Please design the lid of a drive wheel's gear case. Datum: the motor axis, which is also the case's pivot, and the case's inboard face; X runs to the wheel axle, heights outward.

The mouth is at 15.2, a band round R14.5 at X 0 and R20.5 at X 55.4, with bosses for 2.2 mm tapping screws at (22.5, ±15.4) and (77.4, 0). Ø2 gear pins at X 15 and 33 end at 16.8 and need their tips held; their gears end at 9.7 and 15.0. The motor's pinion ends at 5.4 and its Ø2 shaft at 5.8; the pinion mustn't walk off. The axle's acetal journal, Ø6.5 at X 55.4, ends at 17.6 with a 0.3 mm chamfer and turns here at 89 rpm, with up to 55 N at stall. A Ø4 × 8 pivot pin, knurled at the end that the lid holds, must stand out to 20.6 and carries 20 N. A fixed wall begins at 18.7.

Grease inside, hair and dust outside. 120,000 a year.

One moulding has to close the case and hold four axes. I choose PA6 because the acetal journal turns directly in it, and nylon on acetal wears less than acetal on itself.

The plate is 1.8 mm thick. A 0.6 mm pad round the axle lengthens its Ø6.7 bore to 2.4 mm. The chamfers of bore and journal take 0.3 mm each, so 55 N press with 55 / (6.5 × 1.8) = 4.7 MPa. The gear pins enter Ø2.1 blind bores, closed outside against dirt. At X 15 a boss reaches in to 9.9 and leaves that gear 0.2 mm of room on this side; at X 33 the plate itself does so.

On the motor axis a Ø8.4 boss grips the pivot pin over 5.7 mm, with 0.04 mm of interference. From it a tube runs in to 5.8, where the shaft ends, and stops the pinion after 0.4 mm. The boss ends at 18.3, clear of the wall. Screw heads sit in rebates 0.8 mm deep. The lid is symmetrical about X, so it fits either side of a vehicle.

The model, in build123d:

```python
"""Gear cover."""

from math import acos, atan2, cos, degrees, hypot, radians, sin
from build123d import *

DRAFT = 0.6
SMALL_CLEAR = 2.5
SMALL_BOSS = 4.8
GRIP = 0.04  # interference of seats whose piece is also keyed, knurled or shut in
STAGES = ((0.5, 12, 48), (0.6, 12, 48), (0.8, 12, 44))  # module, pinion teeth, wheel teeth
GEAR_AT = [sum(m * (a + b) / 2 for m, a, b in STAGES[:k]) for k in range(4)]
ARM_L = GEAR_AT[3]
CASE_W = 15.2
ARM_W = 17
NOSE_R = 14.5
TAIL_R = 20.5
ARM_LUGS = ((22.5, 15.4), (22.5, -15.4), (ARM_L + 22, 0))
PINION_Z = 2
PINION_L = 3.4


def polar(r, angle, x=0, y=0):
    return x + r * cos(radians(angle)), y + r * sin(radians(angle))


def disc(d, x=0, y=0):
    with BuildSketch() as sketch:
        with Locations((x, y)):
            Circle(d / 2)
    return sketch.face()


def discs(d, points):
    return [disc(d, *p) for p in points]


def upward(face):
    return face if face.normal_at().Z > 0 else Face(Wire([e.reversed() for e in face.outer_wire().order_edges()[::-1]]))


def outline(*corners):
    area = sum(a[0] * b[1] - b[0] * a[1] for a, b in zip(corners, corners[1:] + corners[:1]))
    return Face(Wire.make_polygon(corners if area > 0 else corners[::-1]))


def hull(*circles):
    """The outline of a band round circles (x, y, r), taken anticlockwise."""
    ways = [degrees(atan2(b[1] - a[1], b[0] - a[0]) - acos((a[2] - b[2]) / hypot(b[0] - a[0], b[1] - a[1]))) for a, b in zip(circles, circles[1:] + circles[:1])]
    edges = []
    for k, (x, y, r) in enumerate(circles):
        start, sweep, (nx, ny, nr) = ways[k - 1], (ways[k] - ways[k - 1]) % 360, circles[(k + 1) % len(circles)]
        edges.append(Edge.make_three_point_arc(*(polar(r, start + sweep * t, x, y) for t in (0, 0.5, 1))))
        edges.append(Edge.make_line(polar(r, ways[k], x, y), polar(nr, ways[k], nx, ny)))
    return Face(Wire(edges))


def drawn(face, z0, z1, draft=DRAFT, on=Plane.XY):
    face, rise = upward(face), (0, 0, abs(z1 - z0))
    solid = Solid.extrude_taper(face, rise, draft) if draft else Solid.extrude(face, rise)
    return on * (Pos(0, 0, z0) * (solid if z1 > z0 else solid.mirror(Plane.XY)))


def turned(*profile, start=0, arc=360):
    """A profile of (r, z) revolved about Z."""
    return Rot(0, 0, start) * Solid.revolve(Plane.XZ * outline(*profile), arc, Axis.Z)


def many(faces):
    return faces if isinstance(faces, list) else [faces]


def pad(faces, z0, z1, draft=DRAFT, on=Plane.XY):
    add([drawn(f, z0, z1, draft, on) for f in many(faces)])


def pocket(faces, z0, z1, draft=DRAFT, on=Plane.XY):
    add([drawn(f, z0, z1, draft, on) for f in many(faces)], mode=Mode.SUBTRACT)


def cut(solids):
    add(solids, mode=Mode.SUBTRACT)


def bore(d, points, z0, z1, lead=0.3, on=Plane.XY, lean=0):
    """Holes from z0 to z1, with a lead-in chamfer at z0."""
    way = 1 if z1 > z0 else -1
    tool = turned((0, z0), (d / 2 + lead, z0), (d / 2, z0 + way * lead), (d / 2 - lean * abs(z1 - z0), z1), (0, z1))
    cut([on * (Pos(*p) * tool) for p in points])


ORIGIN = [(0, 0)]


def arm_outline(inset=0):
    return hull((0, 0, NOSE_R - inset), (ARM_L, 0, TAIL_R - inset))


pins = [(u, 0) for u in GEAR_AT[1:3]]
with BuildPart() as cover:
    pad([arm_outline(0.05), *discs(SMALL_BOSS, ARM_LUGS)], CASE_W, ARM_W, 0)
    pad(disc(5.2, GEAR_AT[1]), CASE_W, 9.9)
    pad(disc(8.4), CASE_W, 11)
    pad(disc(8.4), ARM_W, ARM_W + 1.3, 0)
    pad(disc(10, ARM_L), ARM_W, ARM_W + 0.6, 0)
    pad(discs(5, pins), ARM_W, ARM_W + 0.8, 0)
    bore(2.1, pins[:1], 9.9, ARM_W)
    bore(2.1, pins[1:], CASE_W, ARM_W, 0.2)
    # A tube keeps the pinion on its shaft
    pad(disc(4.8), 11, PINION_Z + PINION_L + 0.4)
    pocket(disc(2.6), PINION_Z + PINION_L + 0.4, 11)
    bore(4 - GRIP, ORIGIN, ARM_W + 1.3, 12.6)
    bore(6.7, [(ARM_L, 0)], CASE_W, ARM_W + 0.6)
    # The screw heads lie in rebates
    pocket(discs(SMALL_BOSS + 0.4, ARM_LUGS), ARM_W, CASE_W + 1, 0)
    pocket(discs(SMALL_CLEAR, ARM_LUGS), CASE_W, ARM_W, 0)

result = cover.part
```
